Design the housing of an oil-filled motor capacitor. Heights count from its underside.

- Contents: castor oil and a capacitor roll in plastic cups 43 mm across. The lower cup's bottom edge is rounded 2 mm.
- Closure: a 0.3 mm steel cover, whose wall is 43.5 mm across outside. Its rim can be formed, tops out at 98.5 mm and is lined with 0.7 mm of cured rubber. The joint must hold oil and stay within 47 mm across.
- Neighbours: flat boards 44.5 mm apart touch one or both sides up to 94.5 mm. Straps squeeze the row with 400 N.
- A clamp may press down on the rim with 150 N. A push of 220 N on a terminal reaches the floor through the lower cup.
- Fault: gas at up to 7 bar. The housing may bulge but must not burst.
- Mass: at most 50 g.
- Air up to 60 °C.
- Quantity: 40,000 a year.

I choose a 0.5 mm wall, and at that thickness the 50 g limit rules out steel. The can holds 7.6 cm³ of material: 21 g in aluminium, but 59 g in steel. At 7 bar the wall sees 0.7 MPa x 21.75 mm / 0.5 mm = 30 MPa, against a yield of about 140 MPa. The flat floor will bow at that pressure, which is allowed but has to be tested.

The boards set 44.5 mm outside. The bore is then 43.5 mm, which takes the cover's wall and leaves the cups 0.25 mm all round. The bottom corner has a 2 mm inside radius, so the lower cup sits flat.

For the closure, the rim folds out and down into a hook. A 0.3 mm slot behind it takes the cover's edge, and the top of the fold presses 0.15 mm into the rubber. Rolling this seam needs no heat near the roll.

The can is more than twice as tall as wide, so it is drawn and redrawn, then trimmed and flanged. It is delivered with the flange open; the model shows the rim after seaming, when the rolls have turned the flange down together with the cover's edge. Floor and cover keep the ends round under the straps; how far the middle flattens is to be tested.

The model, in build123d:

```python
"""Can. The rim folds out and down as the body hook of the double seam."""

from build123d import *

CAN_R = 22.25
CAN_H = 98.5
CAN_CORNER = 2.5
CAN_T, COVER_T = 0.5, 0.3  # the cover's sheet sets the slot behind the hook
SEAM_LAP, SEALANT_T, SEALANT_BITE = 1.3, 0.7, 0.15


def drawn_shell(line, thickness):
    """A round shell whose middle follows the line."""
    with BuildPart() as shell:
        with BuildSketch(Plane.XZ):
            trace(line, thickness)
        revolve(axis=Axis.Z)
    return shell.part


r, fold = CAN_R - CAN_T / 2, (CAN_T + COVER_T) / 2
z = CAN_H - COVER_T - SEALANT_T + SEALANT_BITE - CAN_T / 2 - fold
with BuildLine() as wall:
    FilletPolyline((0, CAN_T / 2), (r, CAN_T / 2), (r, z), radius=CAN_CORNER - CAN_T / 2)
    ThreePointArc((r, z), (r + fold, z + fold), (r + 2 * fold, z))
    Line((r + 2 * fold, z), (r + 2 * fold, z - SEAM_LAP))

result = drawn_shell(wall.wire(), CAN_T)
```
